- Upper guide and outer stop for the sprung plunger in a robot's foot.
- Datum: the end face of the plunger's stem, with the foot loaded; lengths run toward the ground.
- Stem: 19.8 mm, with an M5 thread 10 mm deep in its end.
- The case round it has a 62 mm bore from -14 to 40 mm, then 46 mm to a floor at 48 mm. The floor has a 24 mm hole, filled flush by a bush.
- The plunger may move out 4 mm, then must stop on that floor.
- A proximity sensor looks at the stem's end from -7.75 mm. It needs steel within 4 mm when the foot is loaded, and further off when it is free.
- Side load on this guide: about 140 N. It runs dry.
- 30 a year.

One turned acetal piece can guide and stop the plunger, since it slides dry in the aluminium case. Its 5 mm disc is 61.7 mm across, which leaves 0.3 mm in the bore. Its broken edges leave 4.2 mm of rim to bear, on which the 140 N gives 0.54 MPa. Six 12 mm holes let air through as the disc moves.

A 26 mm hub slips over the stem and ends at 44 mm, so it meets the floor after exactly 4 mm.

The stem's end is covered by 3 mm of acetal, through which an M5 button screw holds the piston. The screw's steel head is also the sensor's target: 2 mm away with the foot loaded, 6 mm when it is free. That saves a separate target.

The part in FreeCAD (millimetres):

```python
"""Guide piston. Guides the stem 54 above the bush, from middle to middle, so that a push from the side does not jam it; its hub is the outer stop.
z runs toward the ground, and the stem's end, which is the datum, lies at z = 443."""

import math
import FreeCAD as App
import Part
from FreeCAD import Vector

FOOT_TRAVEL = 4
STEM_TOP = 443
GUIDE_TOP = 491
GUIDE_D = 24
STEM_D = 20
THREAD = {3: (0.5, 3.4), 4: (0.7, 4.5), 5: (0.8, 5.5), 6: (1, 6.6), 8: (1.25, 9), 10: (1.5, 11), 12: (1.75, 13.5)}
EDGE = 0.4
Z = Vector(0, 0, 1)


def polar(r, angle, z=0.0):
    return Vector(r * math.cos(math.radians(angle)), r * math.sin(math.radians(angle)), z)


def circle_of(d, count, z, first=0):
    return [polar(d / 2, first + 360 * k / count, z) for k in range(count)]


ANKLE_BORE = 62
PISTON_TOP, PISTON_T = STEM_TOP - 3, 5
PISTON_END = GUIDE_TOP - FOOT_TRAVEL
FLANGE_R = (ANKLE_BORE - 0.3) / 2
HUB_R = (GUIDE_D + 2) / 2

# (radius, z) of the half section, each sharp corner broken
points = [
    (0, PISTON_TOP),
    (FLANGE_R - EDGE, PISTON_TOP),
    (FLANGE_R, PISTON_TOP + EDGE),
    (FLANGE_R, PISTON_TOP + PISTON_T - EDGE),
    (FLANGE_R - EDGE, PISTON_TOP + PISTON_T),
    (HUB_R, PISTON_TOP + PISTON_T),
    (HUB_R, PISTON_END - EDGE),
    (HUB_R - EDGE, PISTON_END),
    (STEM_D / 2 + EDGE, PISTON_END),
    (STEM_D / 2, PISTON_END - EDGE),
    (STEM_D / 2, STEM_TOP),
    (0, STEM_TOP),
    (0, PISTON_TOP),
]
half = Part.Face(Part.makePolygon([Vector(r, 0, z) for r, z in points]))
piston = half.revolve(Vector(0, 0, 0), Z, 360)

holes = [Part.makeCylinder(12 / 2, PISTON_T + 2, p - Z) for p in circle_of(42, 6, PISTON_TOP)]
holes.append(Part.makeCylinder(THREAD[5][1] / 2, STEM_TOP - PISTON_TOP + 2, Vector(0, 0, PISTON_TOP - 1)))

result = piston.cut(holes)
Part.show(result)
```
